This panel closes the right side of the high-pressure pump's housing. Behind it work a 37 kW motor and an oil cooler, so air must get in.

Datum is the floor under the pump's middle, with y backward and z up. The outer face lies at x 875. The front cover stops at x 815, and its outline runs through (y, z) = (-480, 1,400), (-650, 340) and (-580, 210). Above it the roof's front is bent down from (-400, 1,500) to (-480, 1,400), and stops at x 815 too. The panel must bridge that 60 mm step. Behind, it meets a corner piece at y 560, and above, the roof at z 1,497. The lower edge is at 210. The base frame has M6 threads at y -350, 70 and 490, z 235. Two pressure gauges, 68 mm across with 22 mm necks, should be readable from front and side. Sheet blanks are limited to 1,250 mm in width. 60 a year.

I bridge the step with a bevel instead of a square corner, because a bevel also faces the operator. Three flanges, one along each front edge, are bent back by 45 degrees from the same sheet. Their ends are cut at a slant so that they can meet and be welded. Each starts 0.1 mm from the face's corner at the bend, and at the front edge reaches about 15 mm past it at the upper corner and 19 mm at the lower. That leaves 1 to 2 mm between their inner edges and at most 3.3 mm between the outer ones, a narrow V for the weld to fill. Ends only 2.4 mm shorter at the front edge would leave 7 mm open there at the upper corner and 8 mm at the lower, too wide to weld in 3 mm sheet.

The long flange has about 79 mm of flat, enough for a 68 mm gauge. Two 22.5 mm holes sit 125 mm apart near its upper end, at eye level for someone bending to the pump.

Ten slots of 400 x 14 mm let air in, about 0.056 m² in all. They are long and low, and leave strips 26 mm wide between them. Their length makes these strips springy: a push of 100 N in the middle bends one by about 2.6 mm, but at 125 MPa, well under mild steel's yield of 235, it springs back. Three 6.6 mm holes take the base screws.

The material is 3 mm steel, laser cut and bent. Face and bevel unfold to just under the 1,250 mm blank.

The part in build123d (millimetres):

```python
"""Pump right side."""

from math import hypot, pi, sin
from build123d import *

CUT = Mode.SUBTRACT


def grid(us, vs):
    """Every pair of these; a single number stands for plus and minus it."""
    us, vs = ((-w, w) if isinstance(w, (int, float)) else w for w in (us, vs))
    return [(u, v) for u in us for v in vs]


def row(count, pitch, middle=0):
    return [middle + (k - (count - 1) / 2) * pitch for k in range(count)]


GA11 = 3.04
CLEAR = {3: 3.4, 4: 4.5, 5: 5.5, 6: 6.6, 8: 9, 10: 11, 12: 13.5, 16: 17.5, 20: 22}
BUTTON = 22
PUMP_Y = 650
PUMP_HIGH = 1500
PUMP_BEVEL = 60
PUMP_FRONT = [(-PUMP_Y + 250, PUMP_HIGH), (-PUMP_Y + 170, 1400), (-PUMP_Y, 340), (-PUMP_Y + 70, 210)]  # y, z: roof edge, brow, chin, lower edge
BASE_HOLES = grid(row(3, 420, 70), [235])
GAUGE_DROP = (170, 295)  # down the right-hand bevel
PUMP_SILL = PUMP_FRONT[3][1]
PUMP_SEAM = (600, 560)  # x, y where the corner pieces begin: the laser's table is 1250 wide
WAY = {"x": Vector(1, 0, 0), "y": Vector(0, 1, 0), "z": Vector(0, 0, 1)}


def ends(span):
    return tuple(sorted(span)) if isinstance(span, tuple) else (-span / 2, span / 2)


def across(axis, level):
    return {"x": Plane.YZ.offset(level), "y": Plane.XZ.offset(-level), "z": Plane.XY.offset(level)}[axis]


def outline(plane, corners):
    """A sketch through corners (u, v), or (u, v, radius) where it is rounded."""
    with BuildSketch(plane) as sketch:
        Polygon(*(c[:2] for c in corners), align=None)
        for radius in sorted({c[2] for c in corners if len(c) > 2 and c[2]}):
            fillet([v for v in sketch.vertices() if any(c[2:] == (radius,) and hypot(v.X - c[0], v.Y - c[1]) < 0.001 for c in corners)], radius)
    return sketch.sketch


def raised(sketch, axis, span, mode=Mode.ADD):
    extrude(sketch, ends(span)[1] - ends(span)[0], dir=WAY[axis], mode=mode)


def slab(axis, span, *corners, mode=Mode.ADD):
    raised(outline(across(axis, ends(span)[0]), corners), axis, span, mode)


def plate(axis, span, u, v, r=0, at=((0, 0),), mode=Mode.ADD):
    """Rectangles with corners of radius r, at each of the points."""
    (u0, u1), (v0, v1) = ends(u), ends(v)
    with BuildSketch(across(axis, ends(span)[0])) as sketch:
        with Locations(*((a + (u0 + u1) / 2, b + (v0 + v1) / 2) for a, b in at)):
            RectangleRounded(u1 - u0, v1 - v0, r) if r else Rectangle(u1 - u0, v1 - v0)
    raised(sketch.sketch, axis, span, mode)


def rod(d, axis, span, *at, mode=Mode.ADD):
    with BuildSketch(across(axis, ends(span)[0])) as sketch:
        with Locations(*(at or [(0, 0)])):
            Circle(d / 2)
    raised(sketch.sketch, axis, span, mode)


def holes(d, axis, span, *at):
    rod(d, axis, span, *at, mode=CUT)


def bend_radius(t):
    return round(t * (1.25 if t < 6 else 1.6), 1)


def normals(line):
    """At each point of the line, the left-hand normals before and after it."""
    lefts = [Vector(a[1] - b[1], b[0] - a[0]).normalized() for a, b in zip(line, line[1:])]
    return list(zip([lefts[0], *lefts], [*lefts, lefts[-1]]))


def beside(line, by):
    return [tuple(Vector(p) + (before + after) * (by / (1 + before.dot(after))))[:2] for p, (before, after) in zip(line, normals(line))]


def flange(a, b, face, t, angle, length, flare=(0, 0), inset=(1.5, 1.5)):
    """A leg bent back from the edge a to b, which runs anticlockwise round the face with that normal; inset shortens its two ends, flare widens them away from the bend."""
    a, b, face, r = Vector(a), Vector(b), Vector(face), bend_radius(t) + t
    along = (b - a).normalized()
    a, b, out = a + along * inset[0], b - along * inset[1], along.cross(face)
    revolve(Face(Wire.make_polygon([a, b, b - face * t, a - face * t])), Axis(a - face * r, along), angle)
    normal, onward = (v.rotate(Axis((0, 0, 0), along), angle) for v in (face, out))
    a, b = (p + (normal - face) * r for p in (a, b))
    extrude(Face(Wire.make_polygon([a, b, b + onward * length + along * flare[1], a + onward * length - along * flare[0]])), t, dir=-normal)


def bevel_leg(t, depth):
    """The straight length of a 45 degree leg whose inner corner ends so far behind the face."""
    return (depth - bend_radius(t) - t) / sin(pi / 4) + bend_radius(t)


def pump_side():
    """The right-hand side, with its outer face at x = 0; its bevelled edges reach out to the front."""
    edge, brow, chin, foot = beside(PUMP_FRONT, PUMP_BEVEL)
    level = lambda a, b, z: (a[0] + (b[0] - a[0]) * (z - a[1]) / (b[1] - a[1]), z)
    corners = [(PUMP_SEAM[1], PUMP_SILL), (PUMP_SEAM[1], PUMP_HIGH - GA11), level(edge, brow, PUMP_HIGH - GA11), brow, chin, level(chin, foot, PUMP_SILL)]
    slab("x", (-GA11, 0), *corners)
    flares, insets = ((-47, 15), (15, 19), (19, -31)), ((1.5, 0.1), (0.1, 0.1), (0.1, 1.5))  # where two flanges meet, 1 to 2 stays open inside for the weld
    for (y0, z0), (y1, z1), flare, inset in zip(corners[2:], corners[3:], flares, insets):
        flange((0, y0, z0), (0, y1, z1), (1, 0, 0), GA11, 45, bevel_leg(GA11, PUMP_BEVEL), flare, inset)
    holes(CLEAR[6], "x", 20, *BASE_HOLES)


def gauge_seats():
    """On the right-hand side's bevel; z points out of it."""
    brow, chin = (Vector(0, *p) for p in beside(PUMP_FRONT, PUMP_BEVEL)[1:3])
    down, face = (chin - brow).normalized(), Vector(1, 0, 0)
    normal, onward = (v.rotate(Axis((0, 0, 0), down), 45) for v in (face, down.cross(face)))
    middle = brow + (normal - face) * (bend_radius(GA11) + GA11) + onward * bevel_leg(GA11, PUMP_BEVEL) / 2
    return [Location(Plane(middle + down * drop, x_dir=down, z_dir=normal)) for drop in GAUGE_DROP]


with BuildPart() as part:
    pump_side()
    plate("x", 20, 400, 14, 6, at=grid([200], row(10, 40, 800)), mode=CUT)  # vents
    with Locations(*gauge_seats()):
        Cylinder(BUTTON / 2 + 0.25, 20, mode=CUT)

result = part.part
```
